Front plate for a slide-out battery tray of about 125 kg. It closes an opening in the vehicle's side, carries the pull handle and gives access to two latches.

Datum is the middle of the opening's lower edge; the opening is 610 wide and 146 high. The tray's underside lies 4 mm up, and nothing may hang below it, because the tray rolls out over a trolley. The tray's front has M4 threads at x = ±270, 23 and 117 mm up. The vehicle's skin stands 5 mm in front of the tray's face at the bottom and 2.5 mm at the top. The bought handle has a body of 172 × 56, a 200 × 77 flange and M4 screws 186 × 62 apart; centre it 93 mm up. Latch boxes, 54 mm wide inside, are welded behind the plate at x = ±200; fingers must reach in from 10 to 122 mm up. Pulling takes about 40 N. Make 30 a year.

A flat 4 mm plate of S235 does the job. On the tray's face it lies 1 mm behind the skin at the bottom and 1.5 mm proud at the top, so it reads as flush. Mild steel also lets the latch boxes be welded on before powder coating.

The plate is 606 mm wide, 2 mm clear at each side. Its lower edge is level with the tray's underside, so it passes over the trolley's rollers, and its top stays 2 mm below the opening's edge.

Laser cutting gives the outline and three windows: one of 173 × 57 mm for the handle's body and two of 54 × 112 mm, as wide as the latch boxes. The handle's four M4 threads go into the plate itself. The four screws to the tray are countersunk, so that no head catches a hand, and the edges are broken on both faces.

CAD program (build123d, mm):

```python
"""Cassette door."""

from functools import cache
from build123d import *

def corners(x, y):
    return [(a * x, b * y) for a in (-1, 1) for b in (-1, 1)]


SINK = {4: (9, 4.8), 5: (11.2, 5.8)}  # head and hole for ISO 10642
DOOR_W, DOOR_Z, DOOR_H, DOOR_GAP = 610, 66, 146, 2
TRAY_Z = 70
DOOR_T, DOOR_SCREWS = 4, [(x, z) for x in (-270, 270) for z in (89, 183)]
POCKET_X = 200
POCKET_W = 54
POCKET_Z = (76, 188)
GRIP_Z = 159
GRIP_CUT = (172, 56)
GRIP_SCREWS = corners(93, 31)


def rod(d, z0, z1, at=((0, 0),), mode=Mode.ADD):
    """Round bosses along z."""
    with Locations(*[(x, y, min(z0, z1)) for x, y in at]):
        Cylinder(d / 2, abs(z1 - z0), align=(Align.CENTER, Align.CENTER, Align.MIN), mode=mode)


def bore(d, z0, z1, at=((0, 0),)):
    rod(d, z0, z1, at, Mode.SUBTRACT)


def pad(shape, z0, z1, at=((0, 0),), mode=Mode.ADD):
    """A rounded rectangle (width, depth, corner radius), raised along z."""
    with BuildSketch(Plane.XY.offset(z0)) as outline:
        with Locations(*at):
            RectangleRounded(*shape) if len(shape) == 3 else Rectangle(*shape)
    extrude(outline.sketch, amount=z1 - z0, mode=mode)


def pocket(shape, z0, z1, at=((0, 0),)):
    pad(shape, z0, z1, at, Mode.SUBTRACT)


def countersinks(d, depth, places, under=0):
    """under: how far the screw's head lies below the face."""
    with Locations(*places):
        CounterSinkHole(SINK[d][1] / 2, SINK[d][0] / 2 + under, depth, 90)


@cache
def make_cassette_door():
    """Drawn lying: y is the height above the floor, and the opening's lower edge is at y = 66. The plate's lower edge is flush with the tray's underside."""
    top = DOOR_Z + DOOR_H - DOOR_GAP
    with BuildPart() as door:
        pad((DOOR_W - 2 * DOOR_GAP, top - TRAY_Z, 3), 0, DOOR_T, [(0, (top + TRAY_Z) / 2)])
        pocket((POCKET_W, POCKET_Z[1] - POCKET_Z[0], 2), 0, DOOR_T, [(s * POCKET_X, sum(POCKET_Z) / 2) for s in (-1, 1)])
        pocket((GRIP_CUT[0] + 1, GRIP_CUT[1] + 1, 3), 0, DOOR_T, [(0, GRIP_Z)])
        bore(4, 0, DOOR_T, [(u, GRIP_Z + v) for u, v in GRIP_SCREWS])
        countersinks(4, DOOR_T, [(u, z, DOOR_T) for u, z in DOOR_SCREWS])
    return door.part


result = make_cassette_door()
```
